Cladding round the rear left wheel of a small vehicle, flush with its neighbours. Datum: x back from the vehicle's middle, y out from the centreline, z above the ground, in mm.

- Steel flank behind: outer face y = 440, with a wheel opening of 322 radius about x = 855, z = 254.
- Tyre: 269 radius about x = 855, z = 269, outer face y = 484; it rises 24.
- Battery door ahead: ends at x = 423, z from 212 to 535, y = 481 at a crease at z = 412 and 474 below it.
- Bumper behind: starts at x = 996, over the wheel opening, with z from 541 to 650; y = 492 at the foot of that edge, 486 at z = 608 and 472 at the top. Behind the wheel it reaches down to z = 155.
- Body panel above: lower edge at z = 539 up to x = 464, rising to 654 at x = 559.
- Rail behind that panel: y from 438 to 458, z from 653 to 693, with upright holes of 11.5 over the two upper lugs for screw and driver.
- Threads: M6 at x = 590, z = 530, seat y = 489; M5 lugs at y = 450, at the top at x = 640 and 940, below at x = 517.
- Stones, spray, sun. Must come off for repair.
- 300 a year.

Two different sections must meet in one panel: a creased one at the battery door and a fuller one at the bumper. The skin swells from one to the other between x = 425 and 560 and then stays constant, so the crease has almost faded out at the wheel. Such a surface cannot be folded. Vacuum-formed ABS with a 3 mm wall gives it at 300 a year, and it springs back from small knocks.

- The wheel opening has a 320 mm radius, which leaves 12 mm over the tyre at full bump.
- Flanges at top and bottom turn in toward the flank and stop 1.2 mm short of it, so paint does not rub. They slope slightly for release from the form.
- One M6 screw holds the face and three M5 screws the flanges. There is no glue, so a damaged fender can be changed; the body panel above comes off first, to reach the upper screws. The holes are 6.6 and 6 mm, to let the seams be set even.

The part in CadQuery (millimetres):

```python
"""Rear left fender. x and z are the brief's; the last step mirrors the part, so out from the centreline is -y."""

from math import copysign, hypot, sin, sqrt, tan
import cadquery as cq

BOTH = (1, -1)
AXLE_X = 855
WALL = 3
BELT_Z, DOOR_Z = 652, 537
STEP_X = (465, 560)
DOOR_X = 995
WELL_R, WELL_Z, SKIRT_Z, SILL_Z = 320, 254, 155, 212
FLANK_Y, SILL_Y, FLARE_Y = 440, 474, 492
FENDER_SCREW = (590, 530)


def outline(x, corners):
    """A closed section square to x; the third number on a corner is its radius."""
    corners = corners[::-1]
    wire = cq.Workplane("YZ", origin=(x, 0, 0)).moveTo(*corners[0][:2])
    for a, b, c in zip(corners, corners[1:], corners[2:] + corners[:1]):
        radius = b[2]
        if not radius:
            wire = wire.lineTo(*b[:2])
            continue
        corner = cq.Vector(*b[:2])
        u = (cq.Vector(*a[:2]) - corner).normalized()
        v = (cq.Vector(*c[:2]) - corner).normalized()
        half = u.getAngle(v) / 2
        start = corner + u * (radius / tan(half))
        middle = corner + (u + v).normalized() * (radius / sin(half) - radius)
        end = corner + v * (radius / tan(half))
        wire = wire.lineTo(start.x, start.y).threePointArc((middle.x, middle.y), (end.x, end.y))
    return wire.close()


def drawn_in(corners, insets):
    """A clockwise polygon with each side moved inward by its own amount."""
    sides = []
    for a, b, inset in zip(corners, corners[1:] + corners[:1], insets):
        way = (cq.Vector(*b[:2]) - cq.Vector(*a[:2])).normalized()
        sides.append((cq.Vector(*a[:2]) + cq.Vector(way.y, -way.x) * inset, way))
    meets = [p + u * ((q - p).cross(v).z / u.cross(v).z) for (p, u), (q, v) in zip(sides[-1:] + sides, sides)]
    return [(m.x, m.y, *c[2:]) for m, c in zip(meets, corners)]


SEAM, SILL_DRAFTS = 0.5, (0.06, 0.08)  # from the seam line to the fender's edge; the slopes of its upper and lower flange
SHOULDER_H, SHOULDER_R, CREASE_Z, CREASE_R, TUCK_Z = 52, 245, (412, 392), 20, 248
SILL_LINE, FLARE_LINE = (467, 477, 481, SILL_Y, 465), (473, FLARE_Y, FLARE_Y, 490, 478)
FLARE_X, FENDER_FULL_X, FENDER_STEP = 560, 582, 6  # the flare is full here, and the section stays the same from there; from section to section
REAR_FENDER = (425, 436, 486)  # seam, and where the lower edge falls to the toe
FENDER_LUGS = ((640, True), (940, True), (517, False))  # two screws in the upper flange and one under the toe
FENDER_GAP = 1.2


def ramp(x, start, end, radii):
    """The height of a line that steps from one level to another, with rounded corners."""
    slope = (end[1] - start[1]) / (end[0] - start[0])
    for (u, v), r, way in zip((start, end), radii, BOTH):
        reach = r * (hypot(1, slope) - 1) / abs(slope)
        run = way * (x - u) + reach
        if run < reach * (1 + 1 / hypot(1, slope)):
            return v + way * copysign(r - sqrt(r * r - max(run, 0) ** 2), slope)
    return start[1] + slope * (x - start[0])


def flank_corners(top, bottom, flare, back):
    """The lower skin's section, clockwise from its upper flange; flare runs from 0 at the battery door to 1 at the wheel."""
    edge, shoulder, crease, face, tuck = (a + (b - a) * flare for a, b in zip(SILL_LINE, FLARE_LINE))
    upper, lower = (lambda y: (y, top - (y - FLANK_Y) * SILL_DRAFTS[0])), (lambda y: (y, bottom + (y - FLANK_Y) * SILL_DRAFTS[1]))
    return [upper(back), upper(edge), (shoulder, top - SHOULDER_H), (crease, CREASE_Z[0]), (face, CREASE_Z[1]), (face, TUCK_Z), lower(tuck), lower(back)]


def flank_section(x, corners, wall, insets):
    radii = (0, 8 - wall, SHOULDER_R - wall, CREASE_R - wall, CREASE_R + wall, 40 - wall, 8 - wall, 0)
    return outline(x, drawn_in([(*c, r) for c, r in zip(corners, radii)], [*insets, 0]))


def fender_corners(x, back):
    seam, heel, toe = REAR_FENDER
    part = min(max((x - seam) / (FLARE_X - seam), 0), 1)
    top = ramp(x, (STEP_X[0] + 1, DOOR_Z - 2), (STEP_X[1] + 1, BELT_Z - 2), (20, 40))
    return flank_corners(top, ramp(x, (heel, SILL_Z), (toe, SKIRT_Z), (16, 16)), part * part * (3 - 2 * part), back)


def fender_section(x, wall, back):
    """Where the skin slopes along the vehicle, the section cuts its wall aslant."""
    before, here, after = ([cq.Vector(*c) for c in fender_corners(x + dx, back)] for dx in (-0.5, 0, 0.5))
    slopes = [
        (here[k + 1] - here[k]).normalized().cross((after[k] + after[k + 1] - before[k] - before[k + 1]) * 0.5).z
        for k in range(len(here) - 1)
    ]
    return flank_section(x, fender_corners(x, back), wall, [wall * hypot(1, slope) for slope in slopes])


def fender_body(wall, back):
    start = REAR_FENDER[0] - FENDER_STEP
    count = round((FENDER_FULL_X - start) / FENDER_STEP)
    sections = [fender_section(start + (FENDER_FULL_X - start) * k / count, wall, back) for k in range(count + 1)]
    flared = cq.Solid.makeLoft([section.val() for section in sections])
    straight = sections[-1].extrude(DOOR_X + 20 - FENDER_FULL_X)
    return cq.Workplane(obj=flared).union(straight)


SILL_SCREW_Y = 10


def flange_plane(x, out, upper):
    """On the outside of the fender's flange, so far out from the flank."""
    z, up, slope = (BELT_Z - 2, 1, SILL_DRAFTS[0]) if upper else (SKIRT_Z, -1, SILL_DRAFTS[1])
    return cq.Plane(origin=(x, FLANK_Y + out, z - up * slope * out), xDir=(up, 0, 0), normal=(0, slope, up))


def fender():
    """It runs flush into battery door and bumper, and comes off after the body panel above and four screws."""
    outer, inner = fender_body(0, FLANK_Y - 2), fender_body(WALL, FLANK_Y - 10)
    x0, y0 = REAR_FENDER[0] + SEAM, FLANK_Y + FENDER_GAP
    bounds = cq.Workplane("XY", origin=(x0, y0, 0)).box(DOOR_X - x0, 500 - y0, 700, centered=False)

    # The wheel opening
    well = (
        cq.Workplane("XZ", origin=(0, 500, 0))
        .moveTo(AXLE_X - WELL_R, 50)
        .lineTo(AXLE_X + WELL_R, 50)
        .lineTo(AXLE_X + WELL_R, WELL_Z)
        .threePointArc((AXLE_X, WELL_Z + WELL_R), (AXLE_X - WELL_R, WELL_Z))
        .close()
        .extrude(500 - FLANK_Y)
    )
    screw = cq.Workplane("XZ", origin=(0, 500, 0)).center(*FENDER_SCREW).circle(6.6 / 2).extrude(20)

    body = outer.intersect(bounds).cut(inner).cut(well).cut(screw)
    for x, upper in FENDER_LUGS:
        body = body.cut(cq.Workplane(flange_plane(x, SILL_SCREW_Y, upper)).circle(3).extrude(2 * WALL, both=True))
    return body


result = fender().mirror("XZ")
```
